The wearer of a walking exoskeleton stands on a plate that also carries the machine's ankle. A force sensor lies flat beneath and must feel only what passes to the ground.

Left foot. Datum: the ankle's centre; x forward, y outward, in mm.
- Ankle block on top, 44 wide from x −48 to 104, centred on y 0: M6 threads at x −40, 0, 44, 75, y ±7.
- Sensor against the underside: M5 threads at x −62, 18, 145, y −151 and −59.
- Heel stop on top: M4 threads at x −88, y −123 and −87.
- Shoe: up to 270 long and 105 wide, centred on y −108.
- Two straps of 38 mm webbing hold the shoe, at x −30 and 66. Their tension must not reach the sensor.
- The wearer's 785 N stands on it. On one foot, machine and wearer together send 1.7 kN through it to the ground, up to 70 from the ankle's centre in x and in y.
- Five a year.

Sensor and ankle block need one flat, stiff plate between them, so I mill it from 9 mm 7075-T6. It is 290 mm long and 130 wide under the shoe, and widens outward to y 22 beneath the ankle block. With 1.7 kN standing 70 mm inward of the ankle, the plate bends at the block's inner edge with about 1700 x (70 − 22) = 82 N m. Over the block's length of 152 mm that is 40 MPa, far below the alloy's yield of over 450.

The straps are the awkward part. If the webbing ran round the sensor too, its tension would squeeze the sensor and read as weight. If it lay between plate and sensor with no groove, it would hold them apart. Each strap therefore goes down a 40 x 8 mm slot beside the shoe, along a 3 mm deep groove in the underside, and up through a notch in the inner edge. The loop closes round this plate alone.

The loaded webbing turns over the edges of slot and notch on the shoe's side, both at the top and where they meet the groove. Square edges would cut it in use and let the foot come loose, so I round the rims of slot and notch to 1.5 mm at both levels. At the top the rounding ends just where the shoe begins. The groove is 44 mm wide, 2 mm more than the slot on each side, and reaches 2 mm past the slot's outer edge: that leaves room to round the lower rims right into their corners, where the webbing's edges run.

All screws are countersunk. Those into the sensor go in from above and lie flush under the shoe. Those into the ankle block and heel stop come from below and lie flush over the sensor. The largest head, M6, takes 3.4 of the 9 mm.

The part in build123d (millimetres):

```python
"""Left upper foot plate; x forward and y outward from the ankle's centre, z up from the plate's underside. Each strap goes down a slot, under the plate and up a notch in its inner edge, so that it loads this plate only and not the sensor."""

from functools import cache
from build123d import *

CLEARANCE = {3: 3.4, 4: 4.5, 5: 5.5, 6: 6.6, 8: 9}      # ISO 273, medium
SUNK_HEAD = 2.24                                # ISO 10642: head over thread diameter
FOOT_T = 9
TOE, HEEL, FOOT_IN, FOOT_W = 190, -100, -170, 130
BASE_W = 44
BASE_FRONT = 104
BASE_REAR = -48
FOOT_MID = FOOT_IN + FOOT_W / 2
SENSOR_X = (TOE + HEEL) / 2
SENSOR_TOP = [(SENSOR_X + x, FOOT_MID + y) for x in (-107, -27, 100) for y in (-46, 46)]
BASE_HOLES = [(x, y) for x in (-40, 0, 44, 75) for y in (-7, 7)]
HEEL_TAB_X = -88
HEEL_TAB_HOLES = (-18, 18)
WEBBING_XS, WEBBING_Y, WEBBING_W, WEBBING_SLOT, WEBBING_GROOVE = (-30, 66), -50, 40, 8, 3   # instep and forefoot straps of 38 mm webbing
WEBBING_ROUND, WEBBING_ROOM = 1.5, 2            # rounding of the rims that the webbing turns over, and the groove's room for it beside them
UP, DOWN = (0, 0, 1), (0, 0, -1)


def spot(point, out):
    """The place of a hole or screw; out is the way from which it is drilled."""
    return Plane(origin=point, z_dir=out).location


def spots(points, z, out=UP):
    return [spot((x, y, z), out) for x, y in points]


def outline(*corners):
    """A closed figure through (x, y) or, with a rounded corner, (x, y, radius)."""
    with BuildSketch() as figure:
        with BuildLine():
            Polyline(*[c[:2] for c in corners], close=True)
        make_face()
        for x, y, *radius in corners:
            if radius:
                fillet(figure.vertices().sort_by_distance((x, y, 0))[0], radius[0])
    face = figure.sketch.face()
    return face if face.normal_at().Z > 0 else -face


def panel(x0, x1, y0, y1, radius=None):
    return outline(*[(x, y, radius) if radius else (x, y) for x, y in ((x0, y0), (x1, y0), (x1, y1), (x0, y1))])


def slab(figure, start, end, mode=Mode.ADD, plane=Plane.XY):
    """Extrudes a figure from start to end along the plane's normal."""
    extrude(plane.offset(start) * figure, end - start, dir=plane.z_dir, mode=mode)


def cut(figure, start, end, plane=Plane.XY):
    slab(figure, start, end, Mode.SUBTRACT, plane)


def section(*corners):
    """Half section of a round piece from (diameter, z) or, with a chamfer, (diameter, z, chamfer)."""
    points = [Vector(c[0] / 2, 0, c[1]) for c in corners]
    rim = []
    for k, (point, corner) in enumerate(zip(points, corners)):
        near = (points[k - 1], points[(k + 1) % len(points)])
        rim += [point + (n - point).normalized() * corner[2] for n in near] if len(corner) > 2 else [point]
    return Face(Wire.make_polygon(rim))


def turned(*corners):
    return Solid.revolve(section(*corners), 360, Axis.Z)


def drill(tool, places):
    add([place * tool for place in places], mode=Mode.SUBTRACT)


@cache
def countersunk(d, depth, above=0):
    """Placed at the top of the head, which may lie under the surface."""
    top = SUNK_HEAD * d
    return turned((0, above), (top + 2 * above, above), (CLEARANCE[d], (CLEARANCE[d] - top) / 2), (CLEARANCE[d], -depth), (0, -depth))


SLOT_CORNER = 3.2


def foot_corners(inset=0):
    inner, toe_side, outer = FOOT_IN + inset, FOOT_IN + FOOT_W - inset / 2, BASE_W / 2 - inset
    return [(TOE - inset, inner, 3), (TOE - inset, toe_side, 3), (BASE_FRONT - inset / 2, outer, 3), (BASE_REAR + inset / 2, outer, 3),
            (HEEL + inset, toe_side, 3), (HEEL + inset, inner, 3)]


HEEL_TAB_SCREWS = spots([(HEEL_TAB_X, FOOT_MID + y) for y in HEEL_TAB_HOLES], 0, DOWN)

with BuildPart() as plate:
    slab(outline(*foot_corners()), 0, FOOT_T)
    for x in WEBBING_XS:
        rear, front, outer = x - WEBBING_W / 2, x + WEBBING_W / 2, WEBBING_Y + WEBBING_SLOT / 2
        cut(panel(rear, front, outer - WEBBING_SLOT, outer, SLOT_CORNER), 0, FOOT_T)
        cut(panel(rear, front, FOOT_IN - WEBBING_SLOT, FOOT_IN + WEBBING_SLOT, SLOT_CORNER), 0, FOOT_T)
        cut(panel(rear - WEBBING_ROOM, front + WEBBING_ROOM, FOOT_IN - WEBBING_SLOT, outer + WEBBING_ROOM, SLOT_CORNER), 0, WEBBING_GROOVE)
    turns = (WEBBING_Y - WEBBING_SLOT / 2, FOOT_IN + WEBBING_SLOT)      # the shoe's side of slot and notch; the rest of each rim is tangent, and follows
    fillet([edge for edge in plate.edges().filter_by(Axis.X) if round(edge.center().Y) in turns], WEBBING_ROUND)
    drill(countersunk(5, FOOT_T), spots(SENSOR_TOP, FOOT_T))
    drill(countersunk(6, FOOT_T), spots(BASE_HOLES, 0, DOWN))
    drill(countersunk(4, FOOT_T), HEEL_TAB_SCREWS)

result = plate.part
```
